- Draws one edge of a wire screening panel toward the side wall of a vibrating screen. One fitter tightens it from outside.
- Datum: the wall's inner face, the line of its bolt holes, and the rail's middle.
- Wall holes for M16 carriage bolts (16 mm square necks): at -420, 0 and +480 mm, nuts outside. Outer wall ribs, 10 mm wide, cross the bolt line at -500 and -270 mm. Nut flanges: 34.5 mm.
- Panel hook: inner bend radius 8 mm, centred 36 mm from the wall and 38 mm below the bolts, open toward the box's middle.
- Pull: the 87 kg panel tries to lift with 87 x (41 - 9.8) = 2.7 kN. Its edges fall at 4 degrees, so each needs 2.7/(2 sin 4°) = 19 kN, shared by two rails: 10 kN each.
- Room along the wall: -600 to +577 mm.
- Falling stone, rain; 120 a year.

The rail is a lever. Its upper edge rests on the wall about 50 mm above the bolts, its lower edge sits in the panel's hook about 40 mm below them, and the bolts pull between. For 10 kN at the hook they need 10 x 90/50 = 18 kN, or 6 kN each.

I cut 6.35 mm S235 plate by laser and fold it twice on a brake, with 8 mm inner radii.  Beside the bolts it bends under 10 kN x 40 mm; over 1092 mm of plate between holes that is about 54 MPa. The upper leg slopes down from the wall at 20 degrees and closes the gap behind the rail to stone.

The holes are 17.5 mm square and hold the bolts' necks, so that one fitter can turn the nuts from outside. A DIN 603 neck may measure up to 16.7 mm, 0.2 mm too much for a 16.5 mm hole. At 17.5 mm there is 0.8 mm left for paint and play, and even the smallest neck, 15.3 mm square and 21.6 mm across its corners, can't turn in them. One end hole is at 420 mm, not 480: there the nut's flange would foul the wall rib. The 1145 mm length fits the room.

The part in CadQuery (millimetres):

```python
"""Near feed rail."""

import math
import cadquery as cq


def sin(degrees):
    return math.sin(math.radians(degrees))


def cos(degrees):
    return math.cos(math.radians(degrees))


def tan(degrees):
    return math.tan(math.radians(degrees))


LEDGE_Z = -52
HOOK_T = 6.35
BEND_R = 8
TAKE_UP = 22
HOOK_R = BEND_R + HOOK_T
HOOK_Z = LEDGE_Z + HOOK_R
RAIL_L = 1145
RAIL_T, RAIL_OFF, RAIL_SHOULDER, RAIL_HEEL, RAIL_TOE = 6.35, 66, 29, 20, 15  # web from the wall; splay of its legs
FEED_RAIL_BOLTS = (-420, 0, 480)
NECK_HOLE = 17.5  # takes a DIN 603 M16 neck of up to 16.7, with room for paint


def bent_section(path, t, r):
    """The section of a plate t thick, bent at the corners of its middle line with inner radius r."""
    points = [cq.Vector(*p) for p in path]
    ways = [(b - a).normalized() for a, b in zip(points, points[1:])]
    left, right, bends = [], [], []
    for point, before, after in zip(points, ways[:1] + ways, ways + ways[-1:]):
        across = cq.Vector(0, 0, 1).cross(before + after) * (t / 2 / (1 + before.dot(after)))
        left.append(point + across)
        right.append(point - across)
        turn = before.cross(after).z
        if abs(turn) > 1e-9:
            inner, outer = (left, right) if turn > 0 else (right, left)
            bends += [(inner[-1], r), (outer[-1], r + t)]
    outline = right + left[::-1]
    section = cq.Sketch().polygon([(p.x, p.y) for p in outline + outline[:1]])
    for corner, radius in sorted(bends, key=lambda bend: bend[1]):
        section = (
            section.reset()
            .vertices(cq.selectors.NearestToPointSelector(corner.toTuple()))
            .fillet(radius)
        )
    return section.reset()


def rail_path():
    """From the heel on the side plate (y = 0) to the toe in the panel's hook."""
    heel, hook = RAIL_T / 2 * sin(RAIL_HEEL), TAKE_UP + HOOK_R
    toe = math.sqrt(BEND_R**2 - RAIL_T**2 / 4)
    return [(heel, RAIL_SHOULDER + (RAIL_OFF - heel) * tan(RAIL_HEEL)), (RAIL_OFF, RAIL_SHOULDER),
            (RAIL_OFF, HOOK_Z + (RAIL_OFF - hook) * tan(RAIL_TOE)), (hook - toe * cos(RAIL_TOE), HOOK_Z - toe * sin(RAIL_TOE))]


bolts = FEED_RAIL_BOLTS

neck_holes = (
    cq.Workplane("XZ")
    .workplane(offset=-RAIL_OFF)
    .pushPoints([(x, 0) for x in bolts])
    .rect(NECK_HOLE, NECK_HOLE)
    .extrude(RAIL_T, both=True)
)

result = (
    cq.Workplane("YZ")
    .placeSketch(bent_section(rail_path(), RAIL_T, BEND_R))
    .extrude(RAIL_L / 2, both=True)
    .cut(neck_holes)
)
```
